We need the body of a robot gripper, 1,000 a year: a box that joins the adapter plate on the robot's flange to the deck that carries motor and jaws. Heights count down from the flange. The adapter is 240 mm square and ends at 15 mm. The deck is 20 mm thick with its top at 215 mm, and jaw links move freely below 250 mm. Inside are a motor 74 mm square and, against one wall, a 140 by 90 mm circuit board held at points 130 by 80 mm apart. Its four lamps, 33 mm apart in a row, must show outside through lenses 2 mm thick. The worst load is a part held out sideways, which bends the joint at the adapter with 730 Nm. Hanging straight down, the deck bears up to 195 kg. Dust and oil mist surround it.

The section is the same over the whole height, so an extrusion gives walls and screw ports at once. A thousand boxes use 235 m of profile a year, which I judge enough to pay for a die. The alloy is 6063-T6.

The walls are 6 mm. The corners are thick, each with a 5 mm port 109 mm from both centre planes, tapped M6 from above for the adapter. In the worst case two screws hold 730 / (2 × 0.229) = 1.6 kN each, or 80 MPa.

From below, the inside is milled 2 mm wider up to 215 mm. That leaves a ledge that sets the deck's height and a true seat round it. Twelve holes for M6 screws, three a side, carry the hanging load: about 160 N each.

On the board's side a recess 2 mm deep sets the lenses flush, with four 12 mm holes for the light. The board's fixing holes lie outside the recess, in the full wall.

CAD program (build123d, mm):

```python
"""Gripper housing."""

import math
from collections import namedtuple
from build123d import *

GRIP_W = 240
GRIP_H = 250
GRIP_WALL = 6
GRIP_CORNER = 12
ADAPTER_T = 15
PORT_AT = 109
DECK_LEDGE = 2
DECK_TOP = -215
DECK_T = 20
DECK_SCREW_PITCH = 70
LAMP_Z, LAMP_Y, LAMP_PITCH, LAMP_SUNK, DRIVER_W, DRIVER_H = -103, -9, 33, 2, 140, 90
PITCH = {3: 0.5, 4: 0.7, 5: 0.8, 6: 1, 8: 1.25, 10: 1.5, 12: 1.75, 16: 2, 20: 2.5, 24: 3}
CLEARANCE = {3: 3.4, 4: 4.5, 5: 5.5, 6: 6.6, 8: 9, 10: 11, 12: 13.5, 16: 17.5, 20: 22, 24: 25}


def sin(a):
    return math.sin(math.radians(a))


def cos(a):
    return math.cos(math.radians(a))


def tan(a):
    return math.tan(math.radians(a))


X, Y, Z = Vector(1, 0, 0), Vector(0, 1, 0), Vector(0, 0, 1)
HERE = Location()


def up(z):
    return Pos(0, 0, z)


def spin(angle):
    return Rot(0, 0, angle)


def spot(point, out, side=None):
    """A place whose z points along out and whose x points along side."""
    return Location(Plane(point, x_dir=side or (Y if abs(out.X) > 0.9 else X), z_dir=out))


def side_view(y):
    """A place to draw (x, z) outlines in, at that y; its z points to -y."""
    return spot((0, y, 0), -Y)


def shifted(places, z):
    return [p * up(z) for p in places]


def within(frame, places):
    return [frame * p for p in places]


def outline(points, place=HERE):
    """A face through the points (x, y) or (x, y, corner radius)."""
    corners = []
    for before, (x, y, *radius), after in zip(points[-1:] + points[:-1], points, points[1:] + points[:1]):
        p = Vector(x, y)
        if not radius:
            corners.append([p])
            continue
        a, b = (Vector(*before[:2]) - p).normalized(), (Vector(*after[:2]) - p).normalized()
        half = math.acos(a.dot(b)) / 2
        leg = radius[0] / math.tan(half)
        corners.append([p + a * leg, p + (a + b).normalized() * (radius[0] / math.sin(half) - radius[0]), p + b * leg])
    edges = []
    for corner, following in zip(corners, corners[1:] + corners[:1]):
        if len(corner) == 3:
            edges.append(Edge.make_three_point_arc(*corner))
        if (following[0] - corner[-1]).length > 1e-6:
            edges.append(Edge.make_line(corner[-1], following[0]))
    face = Face(Wire(edges))
    return place * (face if face.normal_at().Z > 0 else -face)


def oblong(x0, x1, y0, y1, r=0):
    return [(x, y, r) if r else (x, y) for x, y in ((x0, y0), (x1, y0), (x1, y1), (x0, y1))]


def square(side, r=0):
    return oblong(-side / 2, side / 2, -side / 2, side / 2, r)


def grown(points, by):
    """An anticlockwise outline, offset outward."""
    result = []
    for before, (x, y, *radius), after in zip(points[-1:] + points[:-1], points, points[1:] + points[:1]):
        a, b = Vector(x - before[0], y - before[1]).normalized(), Vector(after[0] - x, after[1] - y).normalized()
        shift = Vector(a.Y + b.Y, -a.X - b.X) * (by / (1 + a.dot(b)))
        result.append((x + shift.X, y + shift.Y, *(max(r + math.copysign(1, a.cross(b).Z) * by, 1) for r in radius)))
    return result


def prism(points, z0, z1, place=HERE, draft=0):
    """The outline at z0, extruded to z1; with draft it narrows on the way."""
    first = outline(points, up(z0))
    if draft:
        last = outline(grown(points, -abs(z1 - z0) * tan(draft)), up(z1))
        return place * Solid.make_loft([first.outer_wire(), last.outer_wire()], ruled=True)
    return place * Solid.extrude(first, Z * (z1 - z0))


def spun(points, place=HERE):
    """The outline (radius, z), revolved about z."""
    return place * Solid.revolve(outline(points, side_view(0)), 360, Axis.Z)


def disc(d, z0, z1, place=HERE, draft=0):
    return spun([(0, z0), (d / 2, z0), (d / 2 - abs(z1 - z0) * tan(draft), z1), (0, z1)], place)


def cut(*solids):
    add(list(solids), mode=Mode.SUBTRACT)


Drilling = namedtuple("Drilling", "place d depth tap ream length flat sink pitch", defaults=[0, 0, 0, False, 0, 0])


def drilled(places, d, depth):
    return [Drilling(p, d, depth) for p in places]


def clear(places, m, depth, countersunk=False):
    return [Drilling(p, CLEARANCE[m], depth + 0.5, sink=round(2.24 * m + 0.2, 1) * countersunk) for p in places]


def tapped(places, m, depth, sink=0):
    return [Drilling(p, round(m - PITCH[m] + 0.01, 1), depth + 3 * PITCH[m], tap=m, length=depth, sink=sink) for p in places]


def drill(holes):
    for flat in (True, False):
        tools = []
        for h in (h for h in holes if h.flat == flat):
            r, wide = h.d / 2, (h.tap or h.ream or h.d) / 2
            mouth = [(0, 2), (h.sink / 2, 2), (h.sink / 2, 0), (wide, wide - h.sink / 2)] if h.sink else [(0, 2), (wide, 2)]
            step = [(wide, -h.length), (r, -h.length)] if h.length else []
            tools.append(spun(mouth + step + [(r, -h.depth), (0, -h.depth - (0 if flat else r / tan(59)))], h.place))
        if tools:
            cut(*tools)


GRIP_SIDES = [spin(90 * k) * spot((GRIP_W / 2, 0, 0), X) for k in range(4)]  # x along the side, y up
PORTS = [Pos(x * PORT_AT, y * PORT_AT, 0) for x in (1, -1) for y in (1, -1)]
GRIP_OUTSIDE = square(GRIP_W, GRIP_CORNER)
GRIP_INSIDE = [(x * cos(a) - y * sin(a), x * sin(a) + y * cos(a), 6) for a in (0, 90, 180, 270) for x, y in ((GRIP_W / 2 - GRIP_WALL, 86), (86, GRIP_W / 2 - GRIP_WALL))]
DECK_SCREWS = [side * Pos(k * DECK_SCREW_PITCH, DECK_TOP - DECK_T / 2, 0) for side in GRIP_SIDES for k in (-1, 0, 1)]
LAMP_PANEL = GRIP_SIDES[2] * Pos(-LAMP_Y, LAMP_Z, 0)
LAMPS = [Pos((k - 1.5) * LAMP_PITCH, 0, -LAMP_SUNK) for k in range(4)]
LAMP_RECESS = oblong(-78, 78, -26, 26, 8)
DRIVER_SCREWS = [Pos(x * (DRIVER_W / 2 - 5), y * (DRIVER_H / 2 - 5), 0) for x in (-1, 1) for y in (-1, 1)]
GRIP_HOLES = (tapped(shifted(PORTS, -ADAPTER_T), 6, 18) + clear(DECK_SCREWS, 6, GRIP_WALL) + drilled(within(LAMP_PANEL * up(LAMP_SUNK), LAMPS), 12, GRIP_WALL + 1)
              + drilled(within(LAMP_PANEL, DRIVER_SCREWS), 4.2, GRIP_WALL + 1))
DECK_SEAT = grown(GRIP_INSIDE, DECK_LEDGE)

with BuildPart() as p:
    add(prism(GRIP_OUTSIDE, -GRIP_H, -ADAPTER_T))
    cut(prism(GRIP_INSIDE, -GRIP_H, 0), *(disc(5, -GRIP_H, 0, port) for port in PORTS))
    cut(prism(DECK_SEAT, -GRIP_H, DECK_TOP), prism(LAMP_RECESS, -LAMP_SUNK, 0, LAMP_PANEL))
    drill(GRIP_HOLES)

result = p.part
```
